Main plate of a ducted camera quadcopter; 2,000 a year, dry use. It must insulate and pass 2.4 GHz. Millimetres from the rotors' centre, y rearward:
- Motors below (±53.7, ±53.7): four M2 on a 12 circle, along x and y. A turning screw head, 3.5 across, enters the plate by 0.8. Each lifts 7 N.
- M3 posts below: (±15.25, -92.5), (±45, 0), (0, ±35.5), (0, 86).
- Control board below, M2: (0, 14), (0, -22), (±18, -4).
- Flight camera, 21 wide, hanging at y -77 between blocks, M2: (±14.5, -83.1 and -70.9).
- Action camera mount below, 150 g, M2: (±9, -61.7 and -39.5). Its prongs, 18.4 x 11.6, rise at y -51.
- Antenna mount below, M2: (±9, 57.7). Its tower, 9.4 wide, and the antenna lead rise from y 54 to 66; a receiver looks up from y 44.
- Battery on top, 200 g: two 15 straps looped under, at y -3.5 and 25, sides 25 apart.

The plate must insulate and pass radio, so I take phenolic laminate, 3.5 mm thick, routed and drilled. It is less stiff than carbon-fibre laminate, so the shape has to help.

Each motor sits on an arm 6.4 mm wide. Side struts of 5.2 mm meet the arms. A nose fork ties the front motors to the nose posts, and stays tie the rear motors to the spine, so every arm is part of a triangle. Even alone, an arm sees 7 N x 41.6 mm over 13.1 mm³, or 22 MPa.

The fork is open by 24 mm for the camera. A 6.4 mm hole clears each turning screw head. The prong window is 18.6 x 11.8 mm, 0.1 mm clear a side, with relieved corners. The tapered tail window lets out tower, lead and signal. Strap slots of 21.6 x 3.2 mm leave the straps room to shift. Vibration in the arms is to be tested.

CAD program (build123d, mm):

```python
"""Top plate."""

from math import cos, pi, sin, sqrt
from build123d import *

WHEELBASE = 152
MOTOR_XY = WHEELBASE / 2 / sqrt(2)
MOTORS = {"front left": (1, -1), "front right": (-1, -1), "rear right": (-1, 1), "rear left": (1, 1)}
NOSE_X, NOSE_Y = 15.25, -92.5
SIDE_X, CENTRE_Y, TAIL_Y = 45, 35.5, 86
NOSE_POSTS = [(NOSE_X, NOSE_Y), (-NOSE_X, NOSE_Y)]
SIDE_POSTS = [(SIDE_X, 0), (-SIDE_X, 0)]
BAY_POSTS = [(0, -CENTRE_Y), (0, CENTRE_Y)]
POSTS = NOSE_POSTS + SIDE_POSTS + BAY_POSTS + [(0, TAIL_Y)]
M2_CLEAR = 2.2
M3_CLEAR = 3.2
EDGE = 0.2
PLATE_T = 3.5
ARM_W, STRUT_W, SIDE_PAD_D, TIP_R = 6.4, 5.2, 7.2, 3.25
MOTOR_PCD, MOTOR_RELIEF, MOTOR_PAD_R = 12, 6.4, 2.6
NOTCH_X, NOTCH_Y, FORK_Y = 7, -64, -69
FORK_IN, FORK_OUT = NOSE_X - TIP_R, NOSE_X + TIP_R
SPINE_FRONT, SPINE_MID, SPINE_REAR, SPINE_Y = 13.2, 17.3, 11.7, 58.5
BEAM_IN, BEAM_OUT, LOBE_X = 15.7, 25.3, 22.3
STAY_ROOT_Y, STAY_WINDOW_Y, STAY_TIP_X = 44.7, 36.6, 47
TAIL_TIP_Y = 97.5
TAIL_WINDOW = [(7.7, 41, 2.5), (6.6, 56, 8)]
TAIL_WINDOW_TIP = 84
SLOT_W = 3.2
TIE_SLOT_X, TIE_SLOT_Y, TIE_SLOT_L = 6.6, -29.5, 14.4
STRAP_X, STRAP_SLOT_Y, STRAP_SLOT_L = 12.5, (-4, 24.8), 21.6
CUTTER_R = 1.1
BLOCK_X = 15.4
BLOCK_Y = -77
BLOCK_SCREW_Y = 6.1
BLOCK_TRAVEL = 1.8
PRONG_Y = -51
PRONG_R = 5.7
PRONG_SPAN = 18.2
MOUNT_X = 9
MOUNT_Y = (-61.7, -39.5)
SOFT_PLAY = 0.2
TRAY_SCREW_Y = 57.7
BOARD_Y = -4
BOARD_PATTERN = 25.5


def rounded(corners):
    """A face from corners (x, y, radius)."""
    with BuildSketch(mode=Mode.PRIVATE) as shape:
        with BuildLine():
            Polyline([c[:2] for c in corners], close=True)
        make_face()
        for x, y, radius in corners:
            if radius:
                fillet(shape.vertices().sort_by_distance((x, y, 0))[0], radius)
    face = shape.face()
    return face if face.normal_at().Z > 0 else -face


def both_sides(corners):
    return [(-x, y, r) for x, y, r in reversed(corners) if x] + corners


def board_to_craft(u, v, z):
    return ((u - v) / sqrt(2), BOARD_Y + (u + v) / sqrt(2), z)


MOTOR_CENTRES = [(sx * MOTOR_XY, sy * MOTOR_XY) for sx, sy in MOTORS.values()]
MOTOR_HOLES = [(x + MOTOR_PCD / 2 * cos(k * pi / 2), y + MOTOR_PCD / 2 * sin(k * pi / 2)) for x, y in MOTOR_CENTRES for k in range(4)]
BOARD_HOLES = [(su * BOARD_PATTERN / 2, sv * BOARD_PATTERN / 2) for su, sv in MOTORS.values()]
BOARD_SCREWS = [board_to_craft(u, v, 0)[:2] for u, v in BOARD_HOLES]
BLOCK_SCREWS = [(side * (BLOCK_X - BLOCK_TRAVEL / 2), BLOCK_Y + end * BLOCK_SCREW_Y) for side in (1, -1) for end in (1, -1)]
MOUNT_SCREWS = [(side * MOUNT_X, y) for y in MOUNT_Y for side in (1, -1)]
TRAY_SCREWS = [(side * MOUNT_X, TRAY_SCREW_Y) for side in (1, -1)]

m, arm, strut = MOTOR_XY, ARM_W / sqrt(2), STRUT_W / sqrt(2)
pad = MOTOR_PCD / 2 + MOTOR_PAD_R
point = MOTOR_PCD / 2 + MOTOR_PAD_R * sqrt(2)
nose = NOSE_X - NOSE_Y
waist = (SIDE_X + strut + arm) / 2
lobe = LOBE_X - SPINE_MID
outline = [(NOTCH_X, NOTCH_Y, 2), (FORK_IN, FORK_Y, 3), (FORK_IN, FORK_IN - nose - TIP_R * sqrt(2), TIP_R),
           (nose + TIP_R * sqrt(2) - m - pad, -m - pad, 4), (m + point - pad, -m - pad, MOTOR_PAD_R), (m + point, -m, MOTOR_PAD_R),
           (m + point - pad, pad - m, MOTOR_PAD_R), (m + arm - pad, pad - m, 4), (waist, arm - waist, 5.5), (SIDE_X + strut, 0, 2),
           (waist, waist - arm, 5.5), (m + arm - pad, m - pad, 4), (m + point - pad, m - pad, MOTOR_PAD_R), (m + point, m, MOTOR_PAD_R),
           (m, m + point, MOTOR_PAD_R), (m - ARM_W, m + point - ARM_W, 6), (SPINE_REAR, STAY_ROOT_Y, 3), (SPINE_REAR, SPINE_Y, 6), (0, TAIL_TIP_Y, TIP_R)]
front_window = [(SPINE_FRONT, -BEAM_OUT, 2.5), (SPINE_FRONT, -SPINE_Y, 8), (FORK_OUT, FORK_Y, 6), (FORK_OUT, FORK_OUT - nose + arm, CUTTER_R),
                (m - pad, m - pad - nose + arm, 3), (m - pad, pad - m - arm, 3), (BEAM_OUT - arm, -BEAM_OUT, 4)]
side_window = [(SIDE_X - strut, 0, 1.5), (SIDE_X - strut - SPINE_MID, SPINE_MID, 2), (SPINE_MID, SPINE_MID, 2), (SPINE_MID, BOARD_Y + 1.5 * lobe, 3),
               (LOBE_X, BOARD_Y + lobe / 2, 1.5), (LOBE_X, BOARD_Y - lobe / 2, 1.5), (SPINE_MID, BOARD_Y - 1.5 * lobe, 1.5),
               (SPINE_MID + 3, -BEAM_IN, 2), (SIDE_X - strut - BEAM_IN, -BEAM_IN, 2)]
rear_window = [(BEAM_OUT - arm, BEAM_OUT, 2), (STAY_TIP_X, STAY_TIP_X + arm, CUTTER_R), (SPINE_MID, STAY_WINDOW_Y, 2), (SPINE_MID, BEAM_OUT, 2)]
with BuildPart() as plate:
    with BuildSketch():
        add(rounded(both_sides(outline)))
        with Locations(*SIDE_POSTS):
            Circle(SIDE_PAD_D / 2)
        for window in (front_window, side_window, rear_window):
            for side in (1, -1):
                add(rounded([(side * x, y, r) for x, y, r in window]), mode=Mode.SUBTRACT)
        add(rounded(both_sides(TAIL_WINDOW + [(0, TAIL_WINDOW_TIP, CUTTER_R)])), mode=Mode.SUBTRACT)
        with Locations((0, PRONG_Y)):  # window for the prongs, its corners relieved
            Rectangle(PRONG_SPAN + SOFT_PLAY * 2, 2 * (PRONG_R + SOFT_PLAY), mode=Mode.SUBTRACT)
            with GridLocations(PRONG_SPAN + SOFT_PLAY * 2, 2 * (PRONG_R + SOFT_PLAY - CUTTER_R) - EDGE, 2, 2):
                Circle(CUTTER_R, mode=Mode.SUBTRACT)
        with Locations(*[(side * TIE_SLOT_X, TIE_SLOT_Y) for side in (1, -1)]):
            SlotOverall(TIE_SLOT_L, SLOT_W, rotation=90, mode=Mode.SUBTRACT)
        with Locations(*[(side * STRAP_X, y) for y in STRAP_SLOT_Y for side in (1, -1)]):
            SlotOverall(STRAP_SLOT_L, SLOT_W, rotation=90, mode=Mode.SUBTRACT)
    extrude(amount=PLATE_T)
    with Locations(*MOTOR_CENTRES):
        Hole(MOTOR_RELIEF / 2)
    with Locations(*POSTS):
        Hole(M3_CLEAR / 2)
    with Locations(*MOTOR_HOLES, *BOARD_SCREWS, *BLOCK_SCREWS, *MOUNT_SCREWS, *TRAY_SCREWS):
        Hole(M2_CLEAR / 2)

result = plate.part
```
